- Fills the nose of a drone's fin, ahead of its spar, and keeps two thin skins in shape.
- Datum: spar axis. The spar is a straight 30 mm tube; distances along it run from the rotor's axis.
- Ends: a pod at 20 mm and a plywood rib's face at 845 mm.
- Leading edge: 61 mm ahead of the spar axis at the pod, 102 mm at the rib.
- Fin section: symmetrical four-digit form. Chord 187 mm and thickness 32 mm at the pod; 261 mm and 38 mm at the rib.
- Skins: 0.45 mm with 0.14 mm of glue. They meet at the leading edge and must be backed there.
- Motor leads: a bundle under 12 mm across runs the full length, 24 mm ahead of the spar axis.
- A plug on the rib, 48 mm ahead of the axis, needs room for a loop of leads.
- Air load: 500 Pa. Lightness matters most.
- 20 a year.

The core only has to hold the skins apart and smooth, so most of it can be air. Rigid foam is routed from both sides to the section, 0.59 mm inside the fin's surface, and then cut through into cells.

Walls are 2 mm thick. The core widens toward the rib, so the cells go from two to four across, none wider than about 25 mm. Four cross walls, about 206 mm apart, keep the long walls upright. Cell corners have a 6.2 mm radius for the cutter.

A solid strip, from 1 to 7 mm behind the leading edge, backs the seam of the skins. The rear edge is a 2 mm wall that is glued along the spar.

The leads lie in a channel 13 mm wide, cut from one side to 6 mm past the middle plane, so they can be laid in before that skin goes on. At the rib a pocket 52 mm wide and about 77 mm long takes the loop of leads behind the plug. The channel runs through the rearmost cells and notches the cross walls. What is left of the walls above channel and pocket keeps the other skin supported; on the pocket's open side the skin spans up to 58 mm without foam.

The part in CadQuery (millimetres):

```python
"""Upper fin nose core.

x runs along the spar from the rotor's axis to the rib, and y aft with the spar axis at y = 245; z = 0 is the fin's middle plane.
"""

import math
import cadquery as cq

SKIN = 0.45
STRONG_PLY = 5
GLUE = 0.14  # bond line under a skin
SEAM = 0.12  # half of the bond line between two skins
SEAT_PLAY = 0.2  # play of a bonded tube or tab, on the diameter
TRAILING_EDGE = 2.6
FIN = ((0, 185, 370, 32), (1000, 135, 410, 39))  # stations count from the rotor axis toward the rib
FIN_TIP, FIN_ROOTS = 20, (850, 975)  # upper and lower fin
FIN_SPAR_D = 30
FIN_SPAR_Y = 245
LOOM_AHEAD = 30
CORE_WALL, CORE_PITCH, CORE_BAY, CORE_R = 2, 25, 220, 6.2  # a core's walls, the most between them and between cross walls, and its cells' corners
CORE_NOSE = (1, 6)  # from and to how far in from the edge its solid land backs the skins' seam
FIN_PLUG_Y = 197


def station(x):
    """Leading edge, trailing edge and thickness of the fin at x."""
    a, b = FIN
    return [p + (q - p) * (x - a[0]) / (b[0] - a[0]) for p, q in zip(a[1:], b[1:])]


def foil_point(x, v, side, inset):
    """A point v squared of the chord behind the leading edge, inset below the surface: NACA four-digit thickness."""
    lead, trail, thick = station(x)
    chord = trail - lead

    def surface(v):
        u = v * v
        half = 5 * thick * (0.2969 * v - 0.126 * u - 0.3516 * u**2 + 0.2843 * u**3 - 0.1036 * u**4) + (TRAILING_EDGE / 2 - SEAM) * u
        return cq.Vector(x, lead + (chord - 0.6 - 0.7 * inset) * u, side * (half + SEAM))

    way = (surface(v + 1e-4) - surface(v - 1e-4)).normalized()
    return surface(v) + cq.Vector(0, way.z, -way.y) * (side * inset)


def foil_wire(x, inset, start, end=1.0, steps=28):
    edges, ends = [], []
    for side in (1, -1):
        point = lambda k: foil_point(x, start + (end - start) * k / steps, side, inset)
        points = [point(k) for k in range(steps + 1)]
        ways = [(point(k + 0.01) - point(k - 0.01)) * 50 for k in (0, steps)]
        edges.append(cq.Edge.makeSpline(points, tangents=ways, parameters=list(range(steps + 1)), scale=False))
        ends.append((points[0], points[-1]))
    (top_nose, top_tail), (bottom_nose, bottom_tail) = ends
    top, bottom = edges
    return cq.Wire.assembleEdges([top, cq.Edge.makeLine(top_tail, bottom_tail), bottom, cq.Edge.makeLine(bottom_nose, top_nose)])


def rounded(*points):
    return cq.Sketch().polygon([*points, points[0]]).vertices().fillet(CORE_R)


def strip(span, front, back):
    """The corners of what lies between two spanwise lines."""
    return [*((x, front(x)) for x in span), *((x, back(x)) for x in span[::-1])]


def run_out(span, by=2 * CORE_R):
    return span[0] - by, span[1] + by


def channel(span, y, wide, roof):
    outline = rounded(*strip(run_out(span), lambda x: y - wide / 2, lambda x: y + wide / 2))
    return cq.Workplane("XY", origin=(0, 0, roof)).placeSketch(outline).extrude(-120)


def core_cells(span, front, back):
    """Cells between walls that fan out evenly from front to back; they are open at both ends of the span, where the walls widen into feet."""
    count, cells = math.ceil((span[1] - span[0]) / CORE_BAY), []
    first, last = run_out(span, CORE_R - CORE_WALL)
    stops = [first, *(span[0] + (span[1] - span[0]) * (k + 0.5) / count for k in range(count)), last]
    width = lambda x: back(x) - front(x)
    for ends in zip(stops, stops[1:]):
        xs = run_out(ends, -CORE_WALL / 2)
        widths = [width(x) for x in xs]
        n = min(math.ceil(max(widths) / CORE_PITCH), int(min(widths) / (2 * CORE_R + CORE_WALL + 1.5)))
        for k in range(n):
            near = lambda x: front(x) + width(x) * k / n + CORE_WALL / 2
            far = lambda x: front(x) + width(x) * (k + 1) / n - CORE_WALL / 2
            cells.append(rounded(*strip(xs, near, far)))
    return cells


span = (FIN_TIP + 0.4, FIN_ROOTS[0] - STRONG_PLY - GLUE)
ahead = FIN_SPAR_Y - (FIN_SPAR_D + SEAT_PLAY) / 2

body = cq.Solid.makeLoft([foil_wire(x, SKIN + GLUE, 0.015) for x in run_out(span, 0.5)], True)
outline = strip(span, lambda x: station(x)[0] + CORE_NOSE[0], lambda x: ahead)
cells = core_cells(span, lambda x: station(x)[0] + CORE_NOSE[1], lambda x: ahead - CORE_WALL / 2)

result = (
    cq.Workplane("XY", origin=(0, 0, -60))
    .polyline(outline)
    .close()
    .extrude(120)
    .cut(cq.Workplane("XY", origin=(0, 0, -60)).placeSketch(*cells).extrude(120))
    .cut(channel(span, FIN_SPAR_Y + 6 - LOOM_AHEAD, 13, 6))
    .cut(channel((span[1] - 65, span[1]), FIN_PLUG_Y + 3, 52, 10))
    .intersect(cq.Workplane(obj=body))
)
```
